There is a gap to close in our bracket feeder. Brackets slide outward down a banked track until they meet a fence, but the fence's lower edge is above the track. The brackets' legs are only 1.6 mm sheet and would run under it.

Both neighbours are 304, centred on (−6.4, 7.7) from the bowl's axis. Angles are about that centre, anticlockwise from +x; heights are from the bench. Feed is clockwise.

- Track: falls outward at 21°. Its outer edge is at radius 271.8, 316.0 high at −38° and 314.4 at −104°, where it ends.
- Fence: upright, inner radius 276.1, lower edge level at 319.5.

The brackets, 13 g each, rub along this part all day while it shakes about ±0.57 mm at 95 Hz. Nothing may stand in their way. 120 a year.

The opening is 4.3 mm wide and up to 5.1 mm high, ample for a leg of 1.6 mm sheet. I close it along its whole length with a strip that rises from the track's edge to the fence.

The strip is 6 mm wide and rises outward at 65°. The track falls outward at 21°, so the two meet at 180 − 65 − 21 = 94°. To a bracket that is an almost square kerb: its leg stops against it and does not ride up. The strip's upper edge is as thick as the sheet and slopes down towards the fence. Its side towards the file stays above the fence's lower edge all the way, by 1.9 mm at the start and 0.3 mm at the end. Its side at the fence starts 1.1 mm above that edge, but past −83° it lies below, by 0.5 mm at the end. No 1.6 mm leg gets into that slit, and the weld closes it, laid with filler from below so that no bead stands in the legs' way.

It falls 9 mm a turn with the track, so the kerb keeps one height along the file. The material is 304, 1.9 mm thick, for TIG welding to track and fence. Rolled as one strip to a steep, falling cone, it gives the legs no joint to catch on.

The model, in build123d:

```python
"""Track lip. Joins the outer track to the fence, and keeps the parts' ears from running under it.

Drawn about the fence's centre: it starts on +x, its top edge at z = 0. LIP.place takes it to -38 degrees and 321.4 above the bench.
"""

import math
from typing import NamedTuple
from build123d import *

SHEET = 1.9
ROOT_GAP = 0.05
FENCE_R, FENCE_OFFSET, FENCE_OFFSET_ANGLE = 278, 10, 130
OUTER_TRACK_Z = 316
OUTER_TRACK_PITCH = -9
OUTER_TRACK_ANGLES = (-38, -104)
LIP_W, LIP_BANK = 6, -65


def polar(r, angle, centre=(0, 0)):
    return (centre[0] + r * math.cos(math.radians(angle)), centre[1] + r * math.sin(math.radians(angle)))


def bearing(point, centre=(0, 0)):
    return math.degrees(math.atan2(point[1] - centre[1], point[0] - centre[0]))


def sloping(angle, r, z, slope=0):
    """A place whose x points outward and falls by the slope."""
    return Rot(0, 0, angle) * Pos(r, 0, z) * Rot(0, slope, 0)


class Lane(NamedTuple):
    """A strip that is rolled on edge, falls outward by its bank and runs clockwise. r and z place its upper outer edge at the start; a tail runs straight on."""
    r: float
    z: float
    width: float
    bank: float
    start: float
    end: float
    pitch: float = 0
    centre: tuple = (0, 0)
    tail: float = 0

    @property
    def place(self):
        return Pos(*self.centre, self.z) * Rot(0, 0, self.start)

    @property
    def inner(self):
        return self.r - self.width * math.cos(math.radians(self.bank))

    def top(self, r, angle):
        return self.z + self.pitch * (self.start - angle) / 360 + (self.r - r) * math.tan(math.radians(self.bank))

    def underside(self, r, angle):
        return self.top(r, angle) - SHEET / math.cos(math.radians(self.bank))

    def own(self, r, angle):
        """A place about the bowl's axis, as radius and angle about the lane's centre."""
        return math.dist(polar(r, angle), self.centre), bearing(polar(r, angle), self.centre)

    def seat(self, r, angle):
        """A place on its face, x outward."""
        rise = math.degrees(math.atan(self.pitch / (2 * math.pi * r)))
        return Pos(self.centre) * sloping(angle, r, self.top(r, angle), self.bank) * Rot(-rise, 0, 0)


FENCE_CENTRE = polar(FENCE_OFFSET, FENCE_OFFSET_ANGLE)
LIP_RISE = -math.sin(math.radians(LIP_BANK))
LIP = Lane(FENCE_R - SHEET - ROOT_GAP - SHEET * LIP_RISE, OUTER_TRACK_Z + LIP_W * LIP_RISE, LIP_W, LIP_BANK, *OUTER_TRACK_ANGLES, OUTER_TRACK_PITCH, FENCE_CENTRE)


def climb(section, sweep_angle, pitch):
    """Sweeps a section in the xz plane clockwise round the axis, rising by the pitch."""
    if pitch:
        path = Edge.make_helix(abs(pitch), abs(pitch) * sweep_angle / 360, section.bounding_box().center().X, lefthand=pitch > 0)
        sweep(section, path=path if pitch > 0 else path.rotate(Axis.X, 180), is_frenet=True)
    else:
        revolve(section, axis=-Axis.Z, revolution_arc=sweep_angle)


lane = LIP

with BuildSketch(Plane.XZ) as section:
    with Locations(Pos(lane.r, 0) * Rot(0, 0, -lane.bank)):
        Rectangle(lane.width, SHEET, align=Align.MAX)
with BuildPart() as strip:
    climb(section.sketch, lane.start - lane.end, lane.pitch)
    if lane.tail:
        extrude(section.sketch.rotate(Axis.Z, lane.end - lane.start), amount=lane.tail)

result = strip.part
```
